A heated processing chamber hangs in the top of a laboratory cabinet, and this part carries it. Datum: the chamber's upright axis at the level of its mounting faces; x right, y back.

- Spans between a side panel at x = -180.5 and a partition at x = 171.5.
- The chamber rests on four bosses at x = ±118, y = -70 and 55. Each takes a 6.3 mm tapping screw from below.
- Load: 20 kg with its fill, and 60 N when the lid is pushed shut.
- At this level the chamber is 207 mm across.
- It is lowered in from above with its sensors fitted. These form an upright row at the back, 20 mm wide, that reaches y = 142.
- A lid switch with an 8 mm threaded barrel stands upright at (80, -106).
- The cabinet's top flange lies 2.5 mm above the mounting faces.
- 600 cabinets a year, one chamber in each.

Lowering the chamber in with its sensors fitted rules out a closed ring. The opening is 218 mm across, 5.7 mm clear of the chamber's wall, but the sensors reach 142 mm from the axis. The plate therefore ends 84 mm behind the axis, where the circle breaks through its edge and leaves a mouth 139 mm wide for the sensor row.

It is 1.5 mm DC01, laser-cut, folded, and powder coated with the cabinet after welding. Flanges 30 mm deep on the left and right are welded to side panel and partition, so each half hangs from its own wall. A third flange stiffens the front, the only bridge between the halves.

Each side bears about (200 + 60) / 2 = 130 N at up to 62.5 mm from its wall. Without any help from the front flange that bends the sheet with 130 x 62.5 / (242 x 1.5² / 6) = 90 MPa, below the 140 MPa from which DC01 yields.

The mounting holes are 7 mm, for some play round the 6.3 mm screws.

The part in build123d (millimetres):

```python
"""Chamber plate, drawn in its place in the cabinet: the origin is the cabinet's front left corner on the floor, and the brief's datum lies at (182, 221, 1086)."""

from math import cos, radians, sin, tan
from build123d import *

LEFT = (-1, 0, 0)
RIGHT = (1, 0, 0)
FORE = (0, -1, 0)
DOWN = (0, 0, -1)
UP = (0, 0, 1)
CUT, KEEP = Mode.SUBTRACT, Mode.INTERSECT
ON_END = (Align.CENTER, Align.CENTER, Align.MIN)
W = 710
T = 1.5
GAP = 3
SPLIT = (W - GAP) / 2
CHAMBER = Pos(182, 221, 901)
BORE = 192
DEPTH = 235
SLOPE = 10
PANEL = Plane((0, 0, DEPTH), RIGHT, (0, -sin(radians(SLOPE)), cos(radians(SLOPE))))
MOUNTS, MOUNT_Z = [(x, y) for x in (-118, 118) for y in (-70, 55)], 185
MAGNET_AT = (80, -108)
SWITCH_AT = (*tuple(PANEL.from_local_coords(MAGNET_AT))[:2], MOUNT_Z)


def facing(point, axis):
    return Plane(point, z_dir=axis).location


def block(a, b, mode=Mode.ADD):
    """A box between two corners."""
    with Locations((Vector(a) + Vector(b)) / 2):
        Box(*(abs(q - p) for p, q in zip(a, b)), mode=mode)


def pegs(points, d, length, axis=UP, mode=Mode.ADD, draft=0):
    """Cylinders that start at the points and run along the axis; with draft they widen that way."""
    with Locations(*[facing(p, axis) for p in points]):
        if draft:
            Cone(d / 2, d / 2 + length * tan(radians(draft)), length, align=ON_END, mode=mode)
        else:
            Cylinder(d / 2, length, align=ON_END, mode=mode)


def holes(points, d, axis=UP, reach=4):
    """Holes through whatever lies within reach of the points."""
    pegs([Vector(p) - Vector(axis) * reach for p in points], d, 2 * reach, axis, CUT)


def pan(a, b, up, flanges, t=T):
    """A sheet between the outside corners a and b, with flanges {side: outside height} folded toward up at a radius of t; each laps those listed after it."""
    up, zone = Vector(up), 2 * t

    def inset(sides, by):
        return (Vector(a) - sum((Vector(s) * by for s in sides if sum(s) < 0), Vector()), Vector(b) - sum((Vector(s) * by for s in sides if sum(s) > 0), Vector()))

    def edge(corners, side):
        (p, q), out = corners, Vector(side)
        return [v + out * (max(p.dot(out), q.dot(out)) - v.dot(out)) for v in (p, q)]

    with BuildPart() as sheet:
        flat = inset(flanges, zone)
        block(flat[0], flat[1] + up * t)
        for k, (side, high) in enumerate(flanges.items()):
            p, q = edge(flat, side)
            with BuildSketch(Plane((p + q) / 2 + up * zone, side, Vector(side).cross(up))):
                Circle(zone)
                Circle(t, mode=CUT)
                Rectangle(zone, zone, align=(Align.MIN, Align.MAX), mode=KEEP)
            extrude(amount=(q - p).length / 2, both=True)
            p, q = edge(inset(list(flanges)[:k], t + 0.2), side)
            block(p + up * zone, q + up * high - Vector(side) * t)
    return sheet.part


with BuildPart() as p:
    x, y, z = (CHAMBER * Pos(0, 0, MOUNT_Z)).position
    add(pan((T, 60, z), (SPLIT, 305, z), DOWN, {LEFT: 30, RIGHT: 30, FORE: 30}))
    holes([(x, y, z)], BORE + 26)
    holes([(x + u, y + v, z) for u, v in MOUNTS], 7)
    holes([(CHAMBER * Pos(SWITCH_AT)).position], 8.4)

result = p.part
```
